A robot's lower arm has a cross shaft through its head, with a linear actuator hung on each end. This part keeps one actuator's eye at its distance from the arm's side. Distances are from the arm's middle plane.

- Arm: outer face at 50 mm, aluminium.
- Actuator eye: inner face at 91 mm; it swings on the shaft.
- Shaft: 24.94 mm in diameter up to a shoulder at 90.7 mm, then 20 mm for the eye. A cap screwed to its end, at 117.3 mm, keeps the eye from sliding off.
- Load: only sideways. The actuator weighs 4.9 kg, so a 5 g jolt gives about 240 N.
- The eye must never be nipped.
- Outdoors, in rain and dirt. 60 a year.

A plain ring over the shaft fills the gap. It is 40.7 mm long, so its end comes level with the shaft's shoulder and leaves 0.3 mm beside the eye. The actuator can swing freely but can't wander along the shaft.

The bore is 25.2 mm, about 0.25 mm over the shaft, so it slides on by hand. The outside is 32 mm. That makes a 3.4 mm wall and a face of about 215 mm² against the arm. At 240 N the pressure is about 1 MPa, so nothing marks the aluminium.

With so little load, steel would only add weight high on the arm. 6061 is turned and parted from bar in one setting, with 0.5 mm chamfers on its edges.

The part in FreeCAD (millimetres):

```python
"""Outer sleeve. z runs outward from the arm's outer face, which lies 50 mm from the arm's middle plane."""

import FreeCAD as App
import Part
from FreeCAD import Vector

LEAD_IN = 0.5
EYE_HALF = 13
PIVOT_D = 25
ARM_HALF = 50
ELBOW_ACTUATOR_Y, SLEEVE_D = 104, 32

outside = SLEEVE_D
bore = PIVOT_D + 0.2
length = ELBOW_ACTUATOR_Y - EYE_HALF - 0.3 - ARM_HALF
edge = LEAD_IN

part = Part.makeCylinder(outside / 2, length).cut(Part.makeCylinder(bore / 2, length))
rims = [e for e in part.Edges if isinstance(e.Curve, Part.Circle)]
part = part.makeChamfer(edge, rims)

result = part
Part.show(result)
```
